The control panel at each end of a transfer cart is a 3 mm sheet whose lower skirt hangs down to 1 mm above a welded steel floor, and it must be held at two points yet come off for service. Each point needs a small anchor standing on that floor, with its fixing 25 mm above the floor's top face, in line with a 9 mm hole in the skirt; allow for someone leaning on the panel with 500 N per anchor. That makes 80 anchors a year.

The anchor is a 40 x 40 mm square of 8 mm S235, welded upright on the floor behind the skirt. It is laser-cut, and since it has no bend, its face is flat against the sheet.

An M8 thread goes straight through it, on the middle line and 25 mm up. The screw comes from the front, so nobody has to hold a nut behind a closed panel. The 8 mm plate gives as much thread as the screw's diameter.

Leaning on the panel bends the tab at its foot. The sheet can press as high as the tab's top edge, so the lever is 40 mm: 500 N x 40 mm on a section of 40 x 8 mm gives 47 MPa, which mild steel takes easily. The 40 mm width also gives the weld enough length to hold the tab square. Weld it with a 6 mm fillet behind and at both side edges, but not in front: the skirt lies there and ends 1 mm above the floor, so a bead would hold the panel off. The bead behind, with a throat of 4.2 mm, would see 170 MPa if it worked alone, against the 208 MPa allowed for a fillet on S235; the side beads ease it further.

The part in FreeCAD (millimetres):

```python
"""Console tab, drawn lying flat: y is the height above the floor's top face, z the thickness."""

import FreeCAD as App
import Part
from FreeCAD import Vector

LEDGE_Z = 85
LEDGE_T = 8
SILL_Z = LEDGE_Z + LEDGE_T
SKIRT_SCREW_Z = 118
TAB = 40

TAB_SCREW = (0, SKIRT_SCREW_Z - SILL_Z)

tab = Part.makeBox(TAB, TAB, LEDGE_T, Vector(-TAB / 2, 0, 0))
hole = Part.makeCylinder(8 / 2, LEDGE_T + 2, Vector(*TAB_SCREW, -1))

result = tab.cut(hole)
Part.show(result)
```
